- Where it goes: the body side of a robot's left upper arm, just above the elbow.
- Datum: elbow axis on the arm's middle line; up along the arm, inward toward the body; mm.
- Arm frame: flat face 26 inward, with two M3 threads on the middle line, 84 and 108 up.
- The outer cover of the same sleeve meets this one on a plane 9 inward. Together they form a nearly round sleeve, about 86 across at the top.
- Above, another sleeve of that size turns ±170° about the arm. Its rim is 125 up.
- Below, the bent forearm comes up to 70.
- Light knocks, indoors, customer colours. 150 a year.

Two turning neighbours set the height. The top rim stops about 1.4 mm short of the sleeve above, so they never rub however the arm twists. The lower edge stays some 76 mm above the elbow, clear of the bent forearm.

It is moulded in PC-ABS with a 2.5 mm wall and painted. The mould opens inward, toward the body, and both screws point the same way. Their posts, 10 mm across, reach from the shell to the frame's face and are formed by the mould itself, wells included. So this piece needs no slides and no drilling.

A 2.5 mm floor in each post leaves 5.5 mm of an M3 × 8 screw in the frame. At the parting plane the edge stands back 0.4 mm, half of a 0.8 mm seam, which hides small differences between the two covers.

CAD program (CadQuery, mm):

```python
"""Left inner arm cover.

The origin is the shoulder, on the arm's middle line and 255 above the elbow axis; z runs up the arm, and the body lies toward -x.
"""

import math
import cadquery as cq

UPPER_ARM = 255
WALL = 2.5
SEAM = 0.8
DRAFT = 0.6
ELBOW_ROWS = [(-290, -44, 44, -50, 44, 4.2, 2.8), (-235, -45, 45, -50, 44, 3.9, 2.6), (-180, -43, 43, -44, 42, 2.7, 2.1), (-131, -44, 43, -43, 43, 2.5, 2.05)]  # their front is the outer side
CLEAR = {2: 2.4, 2.5: 2.9, 3: 3.4, 4: 4.5, 5: 5.5, 6: 6.6}  # ISO 273 medium
CHEEK = 27
LINK_POSTS = (56, 84, 108)
POST_D = 10
WELL_D = 6.4
ELBOW_SEAM_X = -9


def section(z, x0, x1, y0, y1, front, back, draft=0.03, widest=-ELBOW_SEAM_X, count=28):
    """The closed outline at height z, turned by 90 about z. Fullness: 2 an ellipse, 3 full, 6 nearly square."""
    points = []
    for k in range(count):
        angle = math.radians(90 + (k + 1.5) * 360 / count)
        c, s = math.cos(angle), math.sin(angle)
        n, reach = (front, widest - y0) if s < 0 else (back, y1 - widest)
        r = (abs(c) ** n + abs(s) ** n) ** (-1 / n)
        x = (x0 + x1 + (x1 - x0) * r * c * (1 - draft * abs(r * s))) / 2
        y = widest + reach * r * s
        points.append(cq.Vector(-y, x, z))
    edge = cq.Edge.makeSpline(points, periodic=True, parameters=list(range(count + 1)))
    return cq.Wire.assembleEdges([edge])


def even(rows, count=12):
    """Rows at even steps, on curves that pass through the given ones and never overshoot them."""
    steps = [math.hypot(b[0] - a[0], max(abs(v - u) for u, v in zip(a[1:5], b[1:5]))) for a, b in zip(rows, rows[1:])]
    rates = [[(v - u) / h for u, v in zip(a, b)] for a, b, h in zip(rows, rows[1:], steps)]
    slopes = [rates[0], *([2 * p * q / (p + q) if p * q > 0 else 0 for p, q in zip(a, b)] for a, b in zip(rates, rates[1:])), rates[-1]]
    run, out = [sum(steps[:k]) for k in range(len(steps) + 1)], []
    for i in range(count):
        s = i * run[-1] / (count - 1)
        k = sum(start <= s for start in run[1:-1])
        t, h = (s - run[k]) / steps[k], steps[k]
        out.append([(1 + 2 * t) * (1 - t) ** 2 * a + t * (1 - t) ** 2 * h * p + t * t * (3 - 2 * t) * b + t * t * (t - 1) * h * q for a, b, p, q in zip(rows[k], rows[k + 1], slopes[k], slopes[k + 1])])
    return out


def skin(wall=0):
    """The solid that lies wall under the outer face; a room runs past its open ends."""
    last = len(ELBOW_ROWS) - 1
    rows = []
    for k, row in enumerate(ELBOW_ROWS):
        a, b = ELBOW_ROWS[max(k - 1, 0)], ELBOW_ROWS[min(k + 1, last)]
        z = row[0] + (-wall / 10 if k == 0 else wall / 10 if k == last else 0)
        sides = [row[i] + wall * math.hypot(1, (b[i] - a[i]) / (b[0] - a[0])) * (1 if i % 2 else -1) for i in range(1, 5)]
        rows.append((z, *sides, *row[5:]))
    return cq.Workplane(obj=cq.Solid.makeLoft([section(*row) for row in even(rows)]))


POST_FACE = 1 - CHEEK
POST_SPOTS = [(0, y - UPPER_ARM) for y in LINK_POSTS[1:]]


def pillars(above, d, length=100):
    """A cone with draft for each post, with its foot so far above the frame's face."""
    return [
        cq.Solid.makeCone(
            d / 2,
            d / 2 + length * math.tan(math.radians(DRAFT)),
            length,
            cq.Vector(POST_FACE - above, y, z),
            cq.Vector(-1, 0, 0),
        )
        for y, z in POST_SPOTS
    ]


# The zone of this half, less what gives the rim of the open end its draft
seam = ELBOW_SEAM_X - SEAM / 2
end = ELBOW_ROWS[-1][0]
hem = (
    cq.Workplane("XZ")
    .polyline([
        (ELBOW_SEAM_X - 110, end + 0.55),
        (ELBOW_SEAM_X, end - 0.7),
        (ELBOW_SEAM_X + 110, end + 0.55),
        (ELBOW_SEAM_X + 110, end + 60),
        (ELBOW_SEAM_X - 110, end + 60),
    ])
    .close()
    .extrude(120, both=True)
)
zone = (
    cq.Workplane("XZ")
    .polyline([(seam, -100), (seam, -177), (-90, -181.5), (-90, -100)])
    .close()
    .extrude(100, both=True)
    .cut(hem)
)

# The wall between body and room
result = zone.intersect(skin()).cut(skin(WALL))

# Posts on the inside, each with a well and a screw hole
middle = skin(WALL / 2)
for boss in pillars(0, POST_D):
    result = result.union(cq.Workplane(obj=boss).intersect(middle))
for well in pillars(WALL, WELL_D):
    result = result.cut(cq.Workplane(obj=well))
pins = (
    cq.Workplane("YZ", origin=(POST_FACE, 0, 0))
    .pushPoints(POST_SPOTS)
    .circle(CLEAR[3] / 2)
    .extrude(-100)
)
result = result.cut(pins)
```
